Between the main valve of a firefighting robot and its fixed main pipe there must be a short removable length of waterway. Distances run along the flow, from the floor of the valve flange's socket.

- The flange's socket is 89.3 mm across and 8 mm deep; the joint is welded.
- The main pipe, 88.9 mm across, starts at 122 mm.
- A clamp coupling for 88.9 mm tube joins the two, from 71.5 to 166.5 mm. It needs a gap of about 6 mm between the ends, to take up length errors.
- A drain branch, 30 mm across with a 15.8 mm spigot, is welded on at the lowest point, 49 mm along.
- Water at up to 1.2 MPa, often dirty, with wet standstill afterwards.
- 120 a year.

Standard 88.9 mm tube fits both socket and coupling without machining, so the spool is sawn from it. Dirty water leaves it wet, and a coating inside could not be renewed, so it is stainless 304, passivated after welding.

A 3 mm wall bears 1.2 × 82.9 / (2 × 3) = 17 MPa at full pressure. Strength would allow less; 3 mm gives a sound weld at flange and branch.

The length is 116 mm, which leaves the coupling its 6 mm gap and 44.5 mm of tube to grip. The only other feature is a 16 mm hole underneath, 49 mm along, for the branch's spigot. The branch then ends 7.5 mm short of the coupling, so that its weld does not touch the sealing surface.

CAD program (CadQuery, mm):

```python
"""Pipe spool."""

import cadquery as cq

TUB = 5
HULL_REAR = 125
PIPE_D = 88.9
PIPE_WALL = 3
FLANGE_T = 18
VALVE_L = 46
SPACER_L = 60
VALVE_Y = HULL_REAR + TUB + SPACER_L
SPOOL_L = 116
BRANCH_Y = 295

SPOOL_START = VALVE_Y + VALVE_L + FLANGE_T - 8

branch = (
    cq.Workplane("YZ", origin=(0, 0, BRANCH_Y - SPOOL_START))
    .circle(16 / 2)
    .extrude(-PIPE_D)
)

result = (
    cq.Workplane("XY")
    .circle(PIPE_D / 2)
    .circle(PIPE_D / 2 - PIPE_WALL)
    .extrude(SPOOL_L)
    .cut(branch)  # to the drain valve
)
```
